- Takes the ends of two parallel M4 screws wherever a classroom kit's beams and brackets are joined in pairs.
- Screw axes: 8 mm apart.
- The screws stand 5.5 to 7 mm out of the joint's flat back face.
- Tightest places: a beam 12 mm behind that face, and a motor shaft 7.5 mm to the side of the line through both screws.
- Pupils can't get a spanner in there; they tighten from the screw heads only.
- Worst load: 280 N pull on one screw, when a hand pushes the robot's arm.
- 13,000 a year.

Two loose nuts would each need holding. A single block with both threads can't turn once the second screw has started, so no spanner is needed.

The kit's two-row beam already has what this block needs: a 16 x 8 mm section with two 3.3 mm ports 8 mm apart, the tapping size for M4. I saw off an 8 mm slice and tap both ports right through. There is nothing to drill and no new stock. The narrow slot between the ports comes with the extrusion.

At 8 mm long, the slice is deeper than the longest screw end and leaves 4 mm to the beam behind. Its half width of 4 mm clears the motor shaft. With 5.5 mm of thread engaged, 280 N shears the aluminium threads at only about 5 MPa.

The model, in CadQuery:

```python
"""Twin nut."""

import cadquery as cq

GRID = 8
BEAM_EDGE = 0.5
END_THREAD = 4  # screw ports along each beam, tapped M4 at the ends
BEAM_HOLLOW = (2.2, 5.6, 0.6)  # between the ports of a two-row beam
TWIN_NUT_L = 8


def make_twin_nut():
    """A slice of the two-row beam with both ports tapped: it takes a pair of screws, and needs no spanner"""
    width, height, radius = BEAM_HOLLOW
    hollow = (
        cq.Workplane("YZ")
        .rect(width, height)
        .extrude(TWIN_NUT_L)
        .edges("|X")
        .fillet(radius)
    )
    return (
        cq.Workplane("YZ")
        .rect(2 * GRID, GRID)
        .extrude(TWIN_NUT_L)
        .edges("|X")
        .fillet(BEAM_EDGE)
        .cut(hollow)
        .pushPoints([(-GRID / 2, 0), (GRID / 2, 0)])
        .circle(END_THREAD / 2)
        .cutBlind(TWIN_NUT_L)
    )


result = make_twin_nut()
```
